- Rear housing of a three-pole, 400 V, 160 A breaker. It carries the main conductors and keeps the poles apart.
- Datum: panel face z 0, centreline x 0, load end y 0 (mm).
- Panel: M4 screws at x ±17.5, y 14 and 166.
- Lugs: 20 wide, on 2.5 thick straps with tops at z 37; x 0 and ±35, y 11 and 169. M8 nuts below, 13 across flats, 6.8 high; 10 N m.
- Cover: meets at z 48; M3 screws at x ±17.5 and ±49.3, y 24 and 156.
- Crossbar: 10 mm journals, y 95, z 22. Trip shaft: 6 mm, y 60, z 41. Both are fitted from the front.
- Mechanism: 33 wide over its rivets; 8 wide feet at z 33, x ±21.2, y 80.5 and 121.5; M3 screws.
- Outer pole parts: 29 wide.
- Earth leakage ring: 49 wide, x 0, y 32 to 43, z 3.5 to 45.5. With the load straps that pass through it, it takes y 28.9 to 47.
- Conductors: line straps seated at z 7.5, with M4 screws from behind at y 145.7; heaters at z 10, on magnet yokes 24.2 wide and 2.5 thick that sit at z 7.5, with M4 screws from behind at y 72.5.
- Arc gas; heaters at 105 °C.
- At most 120 wide; 50,000 a year.

The base must insulate, stay stiff beside 105 °C heaters and survive arc gas. I press it from glass polyester, which does not melt.

The working parts go in from the front, so rooms, pockets and bearings all open that way with at least 0.55° of draft. The shafts drop into open saddles, 0.3 mm wider than the journals.

The middle room is 34 mm wide for the mechanism and the outer ones 30 mm. At 35 mm pitch this leaves 3 mm walls between them. The outside comes to 107 mm.

Each M8 nut sits in a 13.3 mm hexagonal pocket that takes the 10 N m, with cheeks beside it, 0.2 mm below the strap, to back it up if it bends. M3 threads would strip in this material, so the holes take brass inserts 6 mm long.

The conductor screws come from behind, where their heads bear 5 mm deep. A shallow recess there takes an insulating sheet. The side wall is thinnest, 1.75 mm, behind the recessed bands.

The model, in build123d:

```python
"""Base."""

from build123d import *

WIDTH, HEIGHT, PITCH = 107, 180, 35
POLES = (-PITCH, 0, PITCH)
SIDES = (-1, 1)
HALF = WIDTH / 2
DRAFT = 0.55
PLAY = 0.2
SEAM = 48
SIDE_LINE, SIDE_STEP, SIDE_RECESS, END_STEP = 29, 0.25, 1.5, 5
BANDS = ((58.5, 73.5), (108.5, 123.5))
KEYS, KEY_H = ((61, 68), (109, 116)), 4
POCKET_W = 21.3
BARRIER_SLOT = (4, 6)
MOUNT_Y = 14
MOUNT_D = 4.5
MOUNT_BORE = 9.9
MOUNT_SEAT = 10
SCREW_Y = 24
CORNER_X = 49.3
MOUNTS = [(s * PITCH / 2, y) for y in (MOUNT_Y, HEIGHT - MOUNT_Y) for s in SIDES]
COVER_SCREWS = [(s * x, y) for y in (SCREW_Y, HEIGHT - SCREW_Y) for x in (PITCH / 2, CORNER_X) for s in SIDES]
FLOOR, PAD, BACK_SEAT, SHEET_T = 3.5, 7.5, 5, 0.5
BACK_SHEET = (-49, 49, 53, 160)
ROOM, MIDDLE_ROOM, INSIDE = 15, 17, 50  # half widths of the pole rooms and of the whole inside
BAY, ROOM_END, TOWER = (28.3, 47.6), 152, (70, 128.8)
LAP = (1.6, 4.5)
FEET, FOOT_X, FOOT_Z, FOOT_W = (80.5, 121.5), 21.2, 33, 8
HOOKS = (56, 124)
INSERT_L = 6
INSERT_HOLE = 4.12
FOOT_SCREWS = [(s * FOOT_X, y) for s in SIDES for y in FEET]
BAR_T = 2.5
BAR_R = 2
TERMINAL_Y = 11
TERMINAL_Z = 37
PEDESTAL = 32.5
TERMINALS = [(x, y) for y in (TERMINAL_Y, HEIGHT - TERMINAL_Y) for x in POLES]
NUT_H = 6.8
PEDESTAL_Y = 3.1
RISER_Y = 159.9
LOOP_Y = 125
LOOP_TOP = PAD + 2 * BAR_T + 2 * BAR_R
RUNNER_Y = 145.7
HEATER_SCREW_Y = 72.5
CHUTE_Y = (132, 149.8)
CROSSBAR = (95, 22)
TRIP_BAR = (60, 41)
JOURNAL_D = 10
SHAFT_D = 6
MAGNET_T = 2.5
MAGNET_TAB = (13, 13)
HEATER_Z = PAD + MAGNET_T + BAR_T
MAGNET_X = 9.6
MAGNET_Y = (54, 73.8)
CUT = Mode.SUBTRACT


def outline(*corners):
    """A face from its corners; a third number rounds that corner."""
    with BuildSketch() as sketch:
        Polygon(*[c[:2] for c in corners], align=None)
        for x, y, r in [c for c in corners if len(c) == 3 and c[2]]:
            fillet(sketch.vertices().sort_by_distance((x, y, 0))[0], r)
    return sketch.face()


def rect(x0, x1, y0, y1, r=0):
    (x0, x1), (y0, y1) = sorted((x0, x1)), sorted((y0, y1))
    return outline((x0, y0, r), (x1, y0, r), (x1, y1, r), (x0, y1, r))


def tile(x, y, w, h, r=0):
    return rect(x - w / 2, x + w / 2, y - h / 2, y + h / 2, r)


def disc(x, y, d):
    return Face(Wire.make_circle(d / 2)).moved(Pos(x, y))


def each_pole(half, y0, y1, r=0):
    return [rect(x - half, x + half, y0, y1, r) for x in POLES]


def merged(faces, less=()):
    with BuildSketch() as sketch:
        add(faces)
        for face in less:
            add(face, mode=CUT)
    return sketch.faces()


def drafted(faces, z0, z1, mode=Mode.ADD, angle=DRAFT):
    """Extrudes faces from z0 to z1, narrowing by the mould's draft."""
    root = Plane((0, 0, z0), z_dir=(0, 0, z1 - z0))
    prisms = [Solid.extrude(Pos(0, 0, z0) * face, (0, 0, z1 - z0)) for face in faces]
    return add([p.draft(p.faces().filter_by(Plane.XY, reverse=True), root, angle) for p in prisms], mode=mode)


def straight(faces, a, b, mode=Mode.ADD, plane=Plane.XY):
    """Extrudes faces of a plane from a to b along its normal."""
    return extrude([plane.offset(a).location * face for face in faces], amount=b - a, dir=plane.z_dir, mode=mode)


def case_plan(half, less=()):
    """The case from the front, with the slots for phase barriers."""
    w, length = BARRIER_SLOT
    slots = [tile(s * PITCH / 2, y, w, 2 * length, 1.6) for s in SIDES for y in (0, HEIGHT)]
    narrow = half - SIDE_RECESS
    return merged([rect(-half, half, END_STEP, HEIGHT - END_STEP, 1), rect(-narrow, narrow, 0, HEIGHT, 1)], [*slots, *less])


def room_plan():
    """Three pole rooms that open into the bay of the ring core, with piers for the mechanism's feet and under the front cover's hooks."""
    rooms = [rect(-INSIDE, INSIDE, *BAY), *each_pole(ROOM, BAY[0], ROOM_END), rect(-MIDDLE_ROOM, MIDDLE_ROOM, BAY[0], TOWER[1])]
    piers = [rect(s * MIDDLE_ROOM, s * (FOOT_X + 5), y - FOOT_W / 2 - 2, y + FOOT_W / 2 + 2) for s in SIDES for y in FEET]
    return merged(rooms, piers + [rect(s * (INSIDE - 4.7), s * HALF, HOOKS[1] - 5.5, TOWER[1]) for s in SIDES])


def laps(play=0):
    """The lips that lap the seam beside the outer chutes."""
    return [rect(s * (INSIDE - 5 * play), s * (INSIDE + LAP[0] + play), TOWER[1] + 1.5 - play, ROOM_END + play) for s in SIDES]


with BuildPart() as base:
    for half, z in ((HALF, SIDE_LINE), (HALF - SIDE_STEP, 0)):
        drafted(case_plan(half, [rect(s * (half - SIDE_RECESS), s * WIDTH, *band) for s in SIDES for band in BANDS]), SEAM, z)
    drafted([rect(s * INSIDE, s * (HALF - SIDE_RECESS), *key) for s in SIDES for key in KEYS], SEAM, SEAM + KEY_H)
    drafted(laps(), SEAM, SEAM + LAP[1])
    # Terminal pockets, each with a pedestal for its nut and two cheeks under its strap
    half = POCKET_W / 2
    drafted(each_pole(half, -2, BAY[0] + 2) + each_pole(half, ROOM_END - 2, HEIGHT + 2), SEAM, PEDESTAL, CUT)
    drafted(each_pole(half, -2, PEDESTAL_Y) + each_pole(half, HEIGHT - PEDESTAL_Y, HEIGHT + 2), SEAM, FLOOR, CUT)
    under = TERMINAL_Z - BAR_T
    drafted([rect(x + s * 5.5, x + s * half, y - 6.3, y + 6.3) for x, y in TERMINALS for s in SIDES], PEDESTAL, under - PLAY)
    with BuildSketch(mode=Mode.PRIVATE) as nuts:
        with Locations(*TERMINALS):
            RegularPolygon(13.3 / 2, 6, major_radius=False)
    drafted(nuts.faces(), under, under - NUT_H, CUT)
    drafted([disc(*p, 11) for p in TERMINALS], PEDESTAL, FLOOR, CUT)
    # Pole rooms, exhaust throats, seats of the conductors and ribs for magnets and chutes
    drafted(merged([*room_plan(), *each_pole(half, ROOM_END - 2, RISER_Y + 0.8)]), SEAM, FLOOR, CUT)
    drafted(each_pole(8, MAGNET_Y[0], HEATER_SCREW_Y + MAGNET_TAB[1] / 2, 3) + each_pole(8.5, LOOP_Y, ROOM_END + 2, 1), FLOOR, PAD)
    drafted([rect(x + s * 12, x + s * 17.5, TOWER[1] - 2, CHUTE_Y[0] - 0.1) for x in POLES for s in SIDES], FLOOR, LOOP_TOP)
    drafted([rect(x + s * (MAGNET_X + MAGNET_T + PLAY), x + s * room, MAGNET_Y[0] + 1, MAGNET_Y[1] - 1)
             for x, room in zip(POLES, (ROOM, MIDDLE_ROOM, ROOM)) for s in SIDES], FLOOR, HEATER_Z + 1)
    # Saddles of crossbar and trip bar, seats of the mechanism, grooves for the cover's tongues
    for (y, z), d in ((CROSSBAR, JOURNAL_D), (TRIP_BAR, SHAFT_D)):
        r = d / 2 + 0.15
        saddle = merged([disc(y, z + 0.1, 2 * r), outline((y - r, z + 0.1), (y + r, z + 0.1), (y + r + 0.3, SEAM), (y - r - 0.3, SEAM))])
        straight(saddle, -PITCH, PITCH, CUT, Plane.YZ)
    drafted([tile(0, y, 2 * FOOT_X + 6.6, FOOT_W + 0.7) for y in FEET], SEAM, FOOT_Z, CUT)
    drafted([disc(*p, INSERT_HOLE) for p in FOOT_SCREWS], FOOT_Z, FOOT_Z - INSERT_L - 1.5, CUT)
    drafted([disc(*p, INSERT_HOLE) for p in COVER_SCREWS], SEAM, SEAM - INSERT_L - 1.5, CUT)
    drafted([tile(s * PITCH / 2, sum(CHUTE_Y) / 2, 1.8, 21) for s in SIDES], SEAM, SEAM - 2.5, CUT)
    # Mounting bores; from the back, screw wells, the sheet's recess and coring
    drafted([disc(*p, MOUNT_BORE) for p in MOUNTS], SEAM, MOUNT_SEAT, CUT)
    wells = [(x, y) for x in POLES for y in (HEATER_SCREW_Y, RUNNER_Y)]
    drafted([disc(*p, MOUNT_D + PLAY) for p in MOUNTS + wells], MOUNT_SEAT, 0, CUT)
    drafted([disc(*p, 8.8) for p in wells], 0, BACK_SEAT, CUT)
    drafted([rect(*BACK_SHEET, 3)], 0, SHEET_T + 0.1, CUT)
    drafted(each_pole(10, 20, 25, 1), 0, PEDESTAL - 4, CUT)

result = base.part
```
